Visitors should see the rotors of our shredder at work. Design the front wall of its cutting chamber, five a year.

The chamber lies between two steel plates 94.7 mm apart. Each has an upright groove, 3 mm deep and 4.6 mm wide, which is open at the plates' top edge. The groove's middle is 48.5 mm in front of the rotor shafts, and the teeth sweep a radius of 40 mm. Measured down from the top edge, a sieve closes the chamber at 323.55 mm. The base of the feed chute covers the top.

Bits of bottle cap will hit the wall all day. A technician must be able to take it out for cleaning once the chute is off.

Caps hitting the wall rule out glass and make acrylic a poor choice, since it chips. Polycarbonate is clear and tough, and 4 mm sheet slides in a 4.6 mm groove with 0.6 mm to spare.

The strip is 100.1 mm wide. The grooves' floors are 100.7 mm apart, so it has 0.3 mm of play at each side and still sits 2.7 mm deep in both plates.

It is 323.35 mm tall: level with the plates' top, and 0.2 mm above the sieve, so no flake slips out below. Its inner face lies 6.5 mm from the teeth.

There are no holes and no screws. The chute holds it down, and without the chute it lifts straight out. A plain rectangle is quickly routed from sheet.

The model, in build123d:

```python
"""Window, drawn lying flat: Y runs up from its bottom edge at y = 0, and z = 0 is its inner face.

TOWER_TOP (the plates' top edge), DRIVE_Z, STAGE_Z and WINDOW_END are heights above the floor.
"""

from build123d import *

PANE_T = 4
TOWER_TOP = 1160
CHAIN_PITCH, CHAIN_LINKS, TEETH = 12.7, 48, 25  # roller chain 08B-1
SPARE_LINKS = 2  # an idler inside each loop takes these up on the slack strand
STAGE_PITCH = (CHAIN_LINKS - SPARE_LINKS - TEETH) / 2 * CHAIN_PITCH
DRIVE_Z = 980
STAGE_Z = (DRIVE_Z + STAGE_PITCH, DRIVE_Z, DRIVE_Z - STAGE_PITCH)
BLADE_T = 4.3
SPACER_T = 4.7
BLADES = 11
CHAMBER = BLADES * SPACER_T + (BLADES - 1) * BLADE_T
GROOVE_DEPTH, GROOVE_PLAY = 3, 0.3
WINDOW_END = STAGE_Z[2] - 10
LINING_W = CHAMBER + 2 * (GROOVE_DEPTH - GROOVE_PLAY)
end = WINDOW_END
t = PANE_T

with BuildPart() as sheet:
    with BuildSketch():
        Rectangle(LINING_W, TOWER_TOP - end, align=(Align.CENTER, Align.MIN))
    extrude(amount=t)

result = sheet.part
```
